Motor and sensor cables cross the open space between two screw jacks in a lifting robot, and need something to hold them. Datum: midway between the jacks, on their flat tops; x runs from jack to jack, y outward.

- One M6 bolt of each jack is free to hold the bar, at x=±118 mm, y=0.
- Each jack has a round collar, 40 mm across, centred at x=±140, y=22 mm. Stay clear of it.
- Bundles of 3.5 to 9 mm cross the bar at places chosen during wiring.
- Two screwed cable clips, M4, sit at x=±33, y=14 mm.
- Cable weight: up to 1 kg, spread along the bar.
- Dry indoor air.

Each robot has two, so 600 are needed a year. Both should be the same.

The bar only spans 236 mm and holds cables, so 2 mm sheet steel will do, laser-cut and zinc plated. It lies under the two jack bolts and needs no screws of its own.

Ten square slots of 6 mm, 14 mm apart, leave 8 mm bridges between them. A cable tie goes round any bridge, so the wiring can choose its place. At a slot the 14 mm bar keeps 8 mm of metal. One kilogram spread over the span gives 9.81 × 236 / 8 = 290 N mm, or 54 MPa there.

Two ears reach out to y=21 mm for the clips. Their 5.4 mm holes take M4 clinch nuts, because 2 mm of sheet is too thin for a good thread.

The ends stop 7 mm past the bolts and have 5 mm corners, which clear the jacks' collars by about 3 mm.

The part in CadQuery (millimetres):

```python
"""Tie bar. It lies under two jack bolts; the drive's cables are tied or clipped to it."""

import cadquery as cq

JACK_X = 140
JACK_HOLES = [(x, y) for x in (-22, 22) for y in (-22, 39)]
TIE_BAR_X = JACK_X + JACK_HOLES[0][0]
TIE_PITCH = 14
SHEET_T = 2
CLINCH_HOLE = {3: 4.2, 4: 5.4}
BAR_CLIPS = ((-33, 14), (33, 14))

(x, y), tip = BAR_CLIPS[1], TIE_BAR_X + 7
half = [(tip, -7), (tip, 7), (x + 20, 7), (x + 20, y + 7), (x - 8, y + 7), (x - 8, 7)]

tie_slots = (
    cq.Workplane("XY")
    .rarray(TIE_PITCH, 1, 10, 1)
    .rect(6, 6)
    .extrude(SHEET_T)
    .edges("|Z")
    .fillet(1)
)

bar = (
    cq.Workplane("XY")
    .polyline(half + [(-u, v) for u, v in half[::-1]])
    .close()
    .extrude(SHEET_T)
    # outer corners
    .edges("|Z and (<X or >X or >Y)")
    .fillet(5)
    # feet of the two clip tabs
    .edges("|Z")
    .edges(cq.selectors.BoxSelector((-x - 21, 6, -1), (x + 21, 8, SHEET_T + 1)))
    .fillet(3)
    .faces(">Z")
    .workplane(origin=(0, 0, SHEET_T))
    .pushPoints([(-TIE_BAR_X, 0), (TIE_BAR_X, 0)])
    .hole(6.6)
    .faces(">Z")
    .workplane(origin=(0, 0, SHEET_T))
    .pushPoints(BAR_CLIPS)
    .hole(CLINCH_HOLE[4])
    .cut(tie_slots)
)

result = bar
```
